Air that slips past the heat-sink fins does no cooling. Design the plate that closes the gap above the fins; a second one closes the gap below.

Origin is the centre of the heat-sink stack, x along the airflow, y across, z up. Fin tips are at z ±118 and the fins run from x -44 to 44. The duct round them is a folded 1.5 mm sheet, 122.6 mm wide inside. It is open at x -50.5 and closed by the fan wall at x 60. Near that wall its sides are stiff; further out they can be drawn in a little by screws.

The duct has 3.6 mm clearance holes for M3 screws in both sides, at x ±24 and z ±127.5. There's no access from inside once the plate is in. On the upper plate, the two rear screws also carry a shelf with a small water tank. Otherwise the load is only fan pressure. We need 6,000 a year.

Both places are mirror images across the stack, so a plate that is symmetrical across the duct can simply be turned over. That gives one part and one bending program.

It is a channel in 1.5 mm 5052, laser cut and bent with an inside radius of 1.5 mm. The flat lies at z 118.5, 0.5 mm off the fin tips. Two legs, 14.5 mm high, point away from the fins and carry four clinch nuts 9 mm from the flat's fin side, since nobody can hold a nut in there.

The channel is 122 mm wide, which leaves 0.3 mm on each side to slide in. The screws then draw the duct's sides against the legs. Near the fan wall the sides won't give, so there the plate goes on as a flat tongue only 114.5 mm wide and stops 1.5 mm short of the wall. That leaves a 4 mm slit on each side for the last 22 mm and a 1.5 mm slit along the wall, a leak I accept.

The part in OpenSCAD (millimetres):

```openscad
// Baffle, as it lies above the fins. x and y start at the stack's centre, z at the flat's fin side, 118.5 above that centre.

$fn = 96;

SIDES = [-1, 1];
CORE = [-20, 148, 161];  // the stack's centre in the whole chiller, where DUCT_MOUTH and DUCT_WEB are measured too
SINK_L = 122;
SHEET = 1.5;
CLINCH_D = 4.2;
DUCT_MOUTH = -70.5;
DUCT_WEB = 40;
BAFFLE_SCREW = 9;
BAFFLE_SCREW_X = 24;
BAFFLE_H = 14.5;

y = (SINK_L - SHEET) / 2;  // middle of each leg

module block(x0, x1, y0, y1, z0, z1) {
    translate([x0, y0, z0])
        cube([x1 - x0, y1 - y0, z1 - z0]);
}

// A rectangle standing on the origin, with its lower corners rounded.
module trough(width, height, r) {
    hull() {
        for (s = SIDES)
            translate([s * (width / 2 - r), r])
                circle(r);
        translate([-width / 2, r])
            square([width, height - r]);
    }
}

// Sheet bent into a channel, with an inside bend radius of one thickness.
module bent(width, height, start, end) {
    translate([start, 0, 0])
        rotate([90, 0, 90])
            linear_extrude(end - start)
                difference() {
                    trough(width, height, 2 * SHEET);
                    translate([0, SHEET])
                        trough(width - 2 * SHEET, height, SHEET);
                }
}

module through(at, d) {
    translate(at)
        rotate([90, 0, 0])
            cylinder(d = d, h = 4 * SHEET, center = true);
}

difference() {
    union() {
        bent(SINK_L, BAFFLE_H, DUCT_MOUTH - CORE[0], BAFFLE_SCREW_X + 14);
        block(0, DUCT_WEB - SHEET - CORE[0], 3 - y, y - 3, 0, SHEET);  // narrower where the duct's legs can't spring
    }
    for (u = SIDES, s = SIDES)
        through([u * BAFFLE_SCREW_X, s * y, BAFFLE_SCREW], CLINCH_D);
}
```
